A hot needle must stay closed off from the air until it is inside a tube's septum. This part covers it, gives way during the stroke, and is pierced at its end.

Datum: the shoulder of the needle's hub, distances toward the point.
- The hub has a nipple 5 mm long and 6.4 mm across, with a 7 mm barb, to hold the part.
- The needle is a tube, 1.3 mm thick with a 0.9 mm bore, through which liquid is dosed after the stroke. Its point is at 41 mm. It reaches about 280 °C for a few seconds, and needs 2 mm of air all round.
- The space around is 14 mm across.
- The septum lies under a cap's opening, 9 mm wide and 1.5 mm deep. The closed end must press on it there, and is then pushed back by 15.5 mm.
- Pushing it back should take under 5 N.
- Used once; two a year.

It needs heat resistance, easy piercing and a large soft stroke, so it is moulded in silicone as a closed bellows. The mould's halves part along its length, round a core that the finished part is blown off.

Eleven folds at a 3 mm pitch make 33 mm of bellows, which gathers by 15.5 mm to 17.5 mm. Folded flat, two 0.6 mm walls a fold need 11 × 1.2 = 13.2 mm, so it doesn't go solid. I estimate 1.4 N for the folds, to be tested, but with a plain needle the air shut in them adds far more. The closed end seals round the needle, so about 1.7 ml is squeezed to 0.8 ml, 1.1 bar above the air outside. On the folds' mean area of 60 mm² that is 0.11 × 60 = 6.6 N.

Together that makes about 8 N, less what the soft wall gives by bulging, which misses the 5 N by up to 3 N. So I ask the needle's designer for a 0.4 mm hole through one side of its wall, 8 mm from the datum, so that the air goes down the needle into the tube. Until the needle has it, the miss stands, and the sheath isn't to be made. With the hole, the air is shut in only until the point is through the septum, which is 3 mm thick, after about 8 mm of the push. By then 8 × 60 = 480 mm³, about 0.5 ml of the 1.7 ml, is squeezed away, which makes 0.4 bar, or 0.04 × 60 = 2.4 N. With 0.7 N for the folds, half gathered, that is about 3 N, to be tested too. From there the force falls, as the tube has room for the air. About 0.2 ml of the liquid dosed can then stay in the sheath.

Inside, the rounded folds run between radii of 3.5 and 4.6 mm, which keeps them over 2 mm from the needle. Outside they reach 10.5 mm across.

The nose is slimmer, tapering from 7.9 to 6.7 mm across, and enters the cap's opening while the folds stay above. Its end is 1.5 mm thick and 2.5 mm beyond the point, for 45 mm in all. A plain collar, 6 mm long, stretches over the nipple's barb.

CAD program (build123d, mm):

```python
"""Sheath. A closed bellows, 2 or more clear of the hot needle, with a nose that enters the cap and is pierced. z = 0 is its open end, on the hub's shoulder, and the needle points to -z."""

import math
from build123d import *

NIPPLE_D = 6.4
NIPPLE_L = 5
SHEATH_L, SHEATH_WALL, SHEATH_END, SHEATH_COLLAR = 45, 0.6, 1.5, 4.4
FOLDS, FOLD_PITCH, FOLD_R, FOLD_BEND = 11, 3, (3, 4.8), 0.3  # the bellows' bore zigzags between these radii
CUT = Mode.SUBTRACT


def outline(points, plane=Plane.XY):
    with BuildSketch(plane) as sketch:
        Polygon(*(points if signed_area(points) > 0 else points[::-1]), align=None)
    return sketch.sketch


def signed_area(points):
    return sum(a[0] * b[1] - b[0] * a[1] for a, b in zip(points, points[1:] + points[:1])) / 2


collar, grip, nose = NIPPLE_L + 1, (NIPPLE_D - 0.08) / 2, FOLD_R[0] - 0.6  # the stroke gathers it by 15.5, which takes about 3 N at most once the needle has a 0.4 hole in its side at z = -8 to let the air out, and up to 8 N without it
across = SHEATH_WALL * math.hypot(1, 2 * (FOLD_R[1] - FOLD_R[0]) / FOLD_PITCH)
folds = [(FOLD_R[k % 2], -collar - k * FOLD_PITCH / 2) for k in range(1, 2 * FOLDS)]
last = -collar - FOLDS * FOLD_PITCH
inside = [(0, 0), (grip, 0), (grip, -collar), *folds, (FOLD_R[0], last), (nose, SHEATH_END - SHEATH_L), (0, SHEATH_END - SHEATH_L)]
outside = [(0, 0), (SHEATH_COLLAR, 0), (SHEATH_COLLAR, -collar), *[(r + across, z) for r, z in folds], (FOLD_R[0] + across, last), (nose + across, 0.8 - SHEATH_L),
           (nose + across - 0.8, -SHEATH_L), (0, -SHEATH_L)]
with BuildPart() as part:
    for points, bends, mode in ((outside, (FOLD_BEND, FOLD_BEND + SHEATH_WALL), Mode.ADD), (inside, (FOLD_BEND + SHEATH_WALL, FOLD_BEND), CUT)):
        with BuildSketch(Plane.XZ) as section:
            add(outline(points))
            corners = section.vertices().filter_by_position(Axis.Y, last + 1, -collar - 1).sort_by(Axis.X)
            fillet(corners[:FOLDS - 1], bends[0])
            fillet(corners[FOLDS - 1:], bends[1])
        revolve(axis=Axis.Z, mode=mode)

result = part.part
```
